This screw opens and shuts both jaws of a gripper at once. All positions are along its axis from the body's middle. The bronze nuts have 8 x 1 trapezoidal threads, right-handed on the plus side and left-handed on the minus side; each sweeps from 0.5 to 33.

Plus end: a floating 695 bearing (bore 5, 4 wide) starts at 35.3. A pulley with a 5 mm bore starts at 40.8, with its set screw at 50.9. A technician must be able to turn the screw from this end with a flat screwdriver.

Minus end: a thrust bearing pair, bore 5 and 8 wide, starts at -35.4. A ring ground to about 1.4 sits between it and the screw's shoulder. A 1.5 mm ring and an M5 lock nut, 6.2 high, clamp it from outside.

Covers leave room to ±53.6. The load is 290 N axial with 0.19 N m, at up to 900 rpm, in grease. 500 a year.

Both threads are on one piece, so the jaws keep their common centre. I turn it from stainless 303, which cuts cleanly, and thread each half in turn. The threads run from 1 to 33.6 on each side. In the middle and at the outer ends, necks of 6.6 mm, just under the 6.7 mm thread root, let the tool run out.

The 5 mm journals are ground between centres, js6 at the pulley and h6 at the thrust pair, so 2 mm centre holes stay in both ends. A relief 0.6 wide and 4.8 across lets the wheel run out at each shoulder. At the driven end, 0.19 N m gives only about 9 MPa in it.

The shoulders are at 35.3 for the floating bearing and -34.0 for the ground ring. The pulley end has a flat 5 mm long for the set screw and a slot 1 mm wide for the screwdriver. The other end has a 0.5 mm chamfer to start the lock nut's thread. The ends, at 53 and -52.7, clear the covers.

CAD program (CadQuery, mm):

```python
"""Lead screw. Along z: right-handed on the pulley's side (+z), left-handed on the tail's."""

import math
import cadquery as cq

LEAD_IN = 0.3
SCREW_D = 8
SCREW_LEAD = 1
SCREW_ROOT_D = 6.7
FLANK, GROOVE_TIP = 15, 0.32
NECK_D, NECK_SLOPE, THREAD_FROM, THREAD_TO = 6.6, 30, 1, 33.6
NECK_RUN = (SCREW_D - NECK_D) / 2 / math.tan(math.radians(NECK_SLOPE))
JOURNAL_D, SHAFT_END_X, TAIL_END_X, FLAT_DEPTH, FLAT_L = 5, 53, 52.7, 0.5, 5
RELIEF_D, RELIEF_W = 4.8, 0.6  # lets the grinding wheel run out at each shoulder
RELEASE_SLOT_W, RELEASE_SLOT_DEPTH = 1, 1.2  # for a screwdriver
CENTRE_D = 2  # 60 degree centres, between which the journals are ground
CENTRE_DEPTH = CENTRE_D / 2 / math.tan(math.radians(30))
TAIL_CHAMFER = 0.5  # starts its thread
BEARING_W = 4
PAIR_W = 2 * BEARING_W  # the thrust bearing pair
BRACKET_X = 34
BRACKET_T = 6
TAIL_T = 9
FLOAT_SEAT_DEPTH, FLOAT_PLAY = 5.2, 0.5
DRIVE_BEARING_X = BRACKET_X + BRACKET_T - FLOAT_SEAT_DEPTH + FLOAT_PLAY
FIXED_SEAT_DEPTH = PAIR_W - 0.4  # the thrust pair stands 0.4 proud of its seat
TAIL_BEARING_X = BRACKET_X + TAIL_T - FIXED_SEAT_DEPTH
CENTRING_T = 1.4
TAIL_SHOULDER_X = TAIL_BEARING_X - CENTRING_T


def block(x0, x1, y0, y1, z0, z1):
    return cq.Workplane("XY", origin=(x0, y0, z0)).box(x1 - x0, y1 - y0, z1 - z0, centered=False)


def thread_turn(root_d, crest_d, left):
    """One turn of a trapezoidal groove from z = 0, cut from crest_d to root_d."""
    depth = (crest_d - root_d) / 2 * 1.1
    wide = GROOVE_TIP / 2 + abs(depth) * math.tan(math.radians(FLANK))
    root, mouth = root_d / 2, root_d / 2 + depth
    path = cq.Wire.makeHelix(SCREW_LEAD, SCREW_LEAD, root, lefthand=left)
    return (
        cq.Workplane("XZ")
        .polyline([(root, -GROOVE_TIP / 2), (mouth, -wide), (mouth, wide), (root, GROOVE_TIP / 2)])
        .close()
        .sweep(path, isFrenet=True)
    )


def screw_half(shoulder, end, lead):
    """(diameter, distance from the middle) along one half of the lead screw."""
    return [(NECK_D, THREAD_FROM), (SCREW_D, THREAD_FROM + NECK_RUN), (SCREW_D, THREAD_TO - NECK_RUN), (NECK_D, THREAD_TO),
            (NECK_D, shoulder), (RELIEF_D, shoulder), (RELIEF_D, shoulder + RELIEF_W), (JOURNAL_D, shoulder + RELIEF_W),
            (JOURNAL_D, end - lead), (JOURNAL_D - 2 * lead, end), (CENTRE_D, end), (0, end - CENTRE_DEPTH)]


drive = [(d / 2, z) for d, z in screw_half(DRIVE_BEARING_X, SHAFT_END_X, LEAD_IN)]
tail = [(d / 2, -z) for d, z in screw_half(TAIL_SHOULDER_X, TAIL_END_X, TAIL_CHAMFER)]
turns = range(math.ceil(THREAD_TO / SCREW_LEAD))

screw = (
    cq.Workplane("XZ")
    .polyline(tail[::-1] + drive)
    .close()
    .revolve(360, (0, 0, 0), (0, 1, 0))
    .cut(block(JOURNAL_D / 2 - FLAT_DEPTH, JOURNAL_D, -JOURNAL_D, JOURNAL_D, SHAFT_END_X - FLAT_L, SHAFT_END_X))
    .cut(block(-RELEASE_SLOT_W / 2, RELEASE_SLOT_W / 2, -JOURNAL_D / 2, JOURNAL_D / 2,
               SHAFT_END_X - RELEASE_SLOT_DEPTH, SHAFT_END_X))
)
right, left = thread_turn(SCREW_ROOT_D, SCREW_D, False), thread_turn(SCREW_ROOT_D, SCREW_D, True)
for k in turns:
    screw = screw.cut(right.translate((0, 0, k * SCREW_LEAD)))
    screw = screw.cut(left.translate((0, 0, -(k + 1) * SCREW_LEAD)))

result = screw
```
